- Holds the upper cable connector of a pole-mounted fuse cutout, so that the conductor's pull stays out of a thin copper strip.
- Datum: the axis of an M10 bolt on the flat top of a steel hood, 42 mm wide. A lock washer 18.1 across and a nut 16 across flats go on top.
- The connector's M10 bolt lies 34.5 above the datum and points rearward.
- A copper strip, 30 wide and 1.5 thick, runs up between this part and the connector, its front face 24.5 behind the datum, its end 49 above it.
- Conductor pull: 100 N rearward at the connector bolt.
- Outdoors, -40 to 55 °C, for decades.
- Yearly need: 100,000.

The job is a right-angle bracket with two bolt faces. Since the copper strip carries the current, plain S235 will do, stamped in a progressive die and galvanised.

It is 3 mm thick and 30 wide, as wide as the copper behind it. The pull bends the corner with 100 N × 33 mm = 3.3 N·m; over 30 × 3²/6 = 45 mm³ that is 73 MPa, well below 235.

The upright's rear face stands 24.5 mm behind the frame bolt, where the copper lies. The bend's inside radius equals the thickness, and the foot stays flat for 18.5 mm behind the bolt, enough for washer and nut. Both holes are 11 mm. The foot's front end is rounded. Two pairs of folded tabs flank the copper, with a gap between them level with the connector bolt.

The part in OpenSCAD (millimetres):

```openscad
// Upper terminal.
// The frame bolt's axis is the y axis. Up is -y and the rear is +x; the hood's flat top lies at y = -4.

$fn = 96;

BOLT_HOLE = 11;
STRIP_T = 1.5;
STRIP_W = 30;
TERMINAL_T = 3;
TERMINAL_R = 3;
CONNECTOR_Y = 38.5;
HOOD_T = 2.5;
HOOD_TOP = -STRIP_T - HOOD_T;
UPRIGHT_X = 23;
UPRIGHT_END = -53;
TERMINAL_NOSE = -23.5;
TABS = [[-34, -18], [UPRIGHT_END, -44]];
TAB_H = 10;
NOSE_R = 14.5;
eps = 0.01;

function arc(c, r, from, to, n = 24) =
    [for (i = [0:n]) let (a = from + (to - from) * i / n) [c + r * cos(a), c + r * sin(a)]];

// The edge of a strip of thickness t, bent with inside radius r.
// Its outer corner is at the origin, its legs reach to a along x and to b along y.
module strip_section(a, b, t, r) {
    polygon(concat(
        [[a, 0], [a, t]],
        arc(r + t, r, 270, 180),
        [[t, b], [0, b]],
        arc(r + t, r + t, 180, 270)
    ));
}

// The outline of the strip from above, x along the hood and y across its width.
module strip_plan() {
    hull() {
        for (side = [-1, 1])
            translate([TERMINAL_NOSE + NOSE_R, side * (STRIP_W / 2 - NOSE_R)])
                circle(NOSE_R);
        translate([UPRIGHT_X, -STRIP_W / 2])
            square([TERMINAL_T, STRIP_W]);
    }
}

// A bent strip, its width along z, with a rounded nose.
module strip() {
    outer_x = UPRIGHT_X + TERMINAL_T / 2;
    intersection() {
        translate([outer_x, HOOD_TOP, 0])
            rotate(180)
                linear_extrude(STRIP_W + 2, center = true)
                    strip_section(outer_x - TERMINAL_NOSE, HOOD_TOP - UPRIGHT_END, TERMINAL_T, TERMINAL_R);
        translate([0, HOOD_TOP + 1, 0])
            rotate([90, 0, 0])
                linear_extrude(HOOD_TOP - UPRIGHT_END + 2)
                    strip_plan();
    }
}

// A tab on each edge of the strip, joined through the sheet.
module side_tabs(length, t, high) {
    outer = STRIP_W / 2 + 2 * t;
    rotate([0, -90, -90])
        linear_extrude(length)
            for (side = [0, 1])
                mirror([side, 0])
                    translate([outer, -t / 2])
                        mirror([1, 0])
                            strip_section(outer, high, t, t);
}

difference() {
    union() {
        strip();
        for (tab = TABS)
            translate([UPRIGHT_X, tab[0], 0])
                side_tabs(tab[1] - tab[0], TERMINAL_T, TAB_H);
    }
    // bolt hole in the hood end
    translate([0, HOOD_TOP + eps, 0])
        rotate([90, 0, 0])
            cylinder(d = BOLT_HOLE, h = TERMINAL_T + 2 * eps);
    // bolt hole in the upright
    translate([UPRIGHT_X - TERMINAL_T, -CONNECTOR_Y, 0])
        rotate([0, 90, 0])
            cylinder(d = BOLT_HOLE, h = 2 * TERMINAL_T);
}
```
